Half a turn past 300 µL, the volume screw of our pipette must come to a dead stop. The screw is put through its nut first, so the stop has to be added to its lower end afterwards.

All heights are from the screw's lower end:

- The screw is stainless, M6 x 0.5 and hollow. Its last 2.5 mm is plain, 5.03 mm in diameter, with a shoulder above.
- The nut's lower face is at 2.75 mm when the screw stands at 300 µL. The stop must act 0.25 mm later. The nut's threaded hole is 6 mm.
- A steel collar 7.5 mm across is pressed up against the screw's end by a spring, with 7.7 N, and returns there after every stroke. It needs a flat landing.
- At small volumes the screw's end dips into a 7.9 mm bore.

The instrument is steamed at 121 °C, assembled. 4,000 a year, please.

This is a plain ring, 7.5 mm outside, 5 mm inside and 2.5 mm long, and each size answers a neighbour.

The length fills the screw's plain end. The top face then meets the nut after 0.25 mm, and the bottom face is level with the screw's end, so the collar lands on both.

The outside has to be more than the nut's 6 mm hole and less than the 7.9 mm bore that the screw dips into. At 7.5 mm it bears on a band 0.75 mm wide under the nut and clears the bore by 0.2 mm a side.

The ring is pressed on with 0.03 mm of interference, up to the shoulder. The spring's 7.7 N pushes it further on. Only at the end stop does the nut push it the other way, and there the press alone holds it. A plastic ring could relax in the steam and lose that grip, so it is stainless 303. It is turned, with bore and stop face cut in one chucking to keep them square, then tumbled.

The part in CadQuery (millimetres):

```python
"""Stop ring."""

import cadquery as cq

STOP_D = 7.5
STOP_BORE = 5
STOP_L = 2.5


def bush(outside, bore, length):
    return cq.Workplane("YZ").circle(outside / 2).circle(bore / 2).extrude(length)


result = bush(STOP_D, STOP_BORE, STOP_L)
```
